This plate closes the head of an air gripper and steadies two guide pins. Positions are from the head's centre, heights from the plate's underside.

- It lies on a head 90.3 mm long over convex ends and 50 mm wide.
- Four M5 cap screws at x ±33.5, y ±18.7 hold it. Their heads may not stand proud.
- Two 8 mm pins at y ±14.5 rise 4.7 mm into it. They locate it, and push sideways with about 0.3 kN each.
- Two jaws, 18 mm wide, swing outward through it about axes at x ±33.5, 23 mm below. Each has a round back of 25 mm radius.
- A 10 mm screw head on the centreline rises 1.8 mm above the underside.
- Dust and chips should be kept out, and grease let in.
- 1,000 a year.

Everything here is holes and notches in a flat plate, so it is milled from 6061-T6 flat bar and anodised.

It is 8 mm thick. That sinks the M5 heads 5.1 mm and leaves 2.9 mm under them. The same thickness gives the guide pins sockets 5.2 mm deep, so their ends stay 0.5 mm clear of the bottom. The sockets are 8.02 mm, close enough to locate the plate without other dowels.

The notches are 18.4 mm wide, 0.2 mm clear on each side of a jaw, and end at x = 22. Their lower edge is then 25.7 mm from the hinge axis, so the jaw's 25 mm back passes with 0.7 mm to spare and screens the opening.

A 12 mm recess, 2.2 mm deep, clears the rising screw head. The M6 hole above it takes grease and is then plugged.

The model, in OpenSCAD:

```openscad
// Cover.

$fn = 96;

EDGE = 0.3;                     // broken edges and small lead-ins
LEAD = 0.5;                     // larger lead-ins
HEAD_W = 90.3;
HEAD_FLAT = 81.4;
HEAD_D = 50;
HEAD_CORNER = 1;
PIVOT_X = 33.5;
GUIDE_Y = 14.5;
GUIDE_SOCKET_D = 8.02;          // in the cover
GUIDE_SOCKET_DEPTH = 5.2;
COVER_T = 8;
NOTCH_X = 22;
NOTCH_W = 18.4;
NOTCH_R = 1.1;                  // the cutter's radius in the notches' corners
SCREW_Y = 18.7;
SCREW_BORE_D = 9.5;
SCREW_BORE_DEPTH = 5.1;
SCREW_CLEAR = 5.5;
TOP_PLUG_M = 6;
RECESS_D = 12;                  // room for the driver screw with the jaws open
RECESS_DEPTH = 2.2;
SIDES = [1, -1];
eps = 0.01;


// A hole for a fit, going up from z = 0, with its lead-in.
module reamed(d, depth, lead = EDGE) {
    translate([0, 0, -eps])
        cylinder(d = d, h = depth + eps);
    translate([0, 0, -eps])
        cylinder(r1 = d / 2 + lead + eps, r2 = d / 2, h = lead + eps);
}

// Plan of head and cover: two flats and two convex ends.
module head_outline() {
    rise = (HEAD_W - HEAD_FLAT) / 2;
    end_r = (pow(HEAD_D / 2, 2) + pow(rise, 2)) / (2 * rise);
    offset(r = HEAD_CORNER) offset(delta = -HEAD_CORNER)
        intersection() {
            square([2 * HEAD_W, HEAD_D], center = true);
            for_end(1, end_r);
            for_end(-1, end_r);
        }
}

// The disc whose rim is the convex end on one side.
module for_end(side, r) {
    translate([side * (HEAD_W / 2 - r), 0])
        circle(r, $fn = 480);
}

module notch_outline() {
    translate([NOTCH_X + HEAD_W / 2, 0])
        offset(r = NOTCH_R)
            square([HEAD_W - 2 * NOTCH_R, NOTCH_W - 2 * NOTCH_R], center = true);
}

// Widens the notch towards z = 0 to break its edge.
module notch_chamfer() {
    hull() {
        translate([0, 0, -2 * eps])
            linear_extrude(eps) offset(r = EDGE + eps) notch_outline();
        translate([0, 0, EDGE])
            linear_extrude(eps) notch_outline();
    }
}

module notch() {
    translate([0, 0, -eps])
        linear_extrude(COVER_T + 2 * eps) notch_outline();
    notch_chamfer();
    translate([0, 0, COVER_T]) mirror([0, 0, 1]) notch_chamfer();
}

module blank() {
    hull() {
        linear_extrude(COVER_T) offset(delta = -EDGE) head_outline();
        translate([0, 0, EDGE])
            linear_extrude(COVER_T - 2 * EDGE) head_outline();
    }
}

module screw_hole() {
    translate([0, 0, -eps])
        cylinder(d = SCREW_CLEAR, h = COVER_T + 2 * eps);
    translate([0, 0, COVER_T - SCREW_BORE_DEPTH])
        cylinder(d = SCREW_BORE_D, h = SCREW_BORE_DEPTH + eps);
}

module cover() {
    difference() {
        blank();
        notch();
        mirror([1, 0, 0]) notch();
        for (sy = SIDES, sx = SIDES)
            translate([sx * PIVOT_X, sy * SCREW_Y, 0]) screw_hole();
        translate([0, 0, -eps])
            cylinder(d = TOP_PLUG_M, h = COVER_T + 2 * eps);
        translate([0, 0, -eps])
            cylinder(d = RECESS_D, h = RECESS_DEPTH + eps);
        for (s = SIDES)
            translate([0, s * GUIDE_Y, 0])
                reamed(GUIDE_SOCKET_D, GUIDE_SOCKET_DEPTH, LEAD);
    }
}

cover();
```
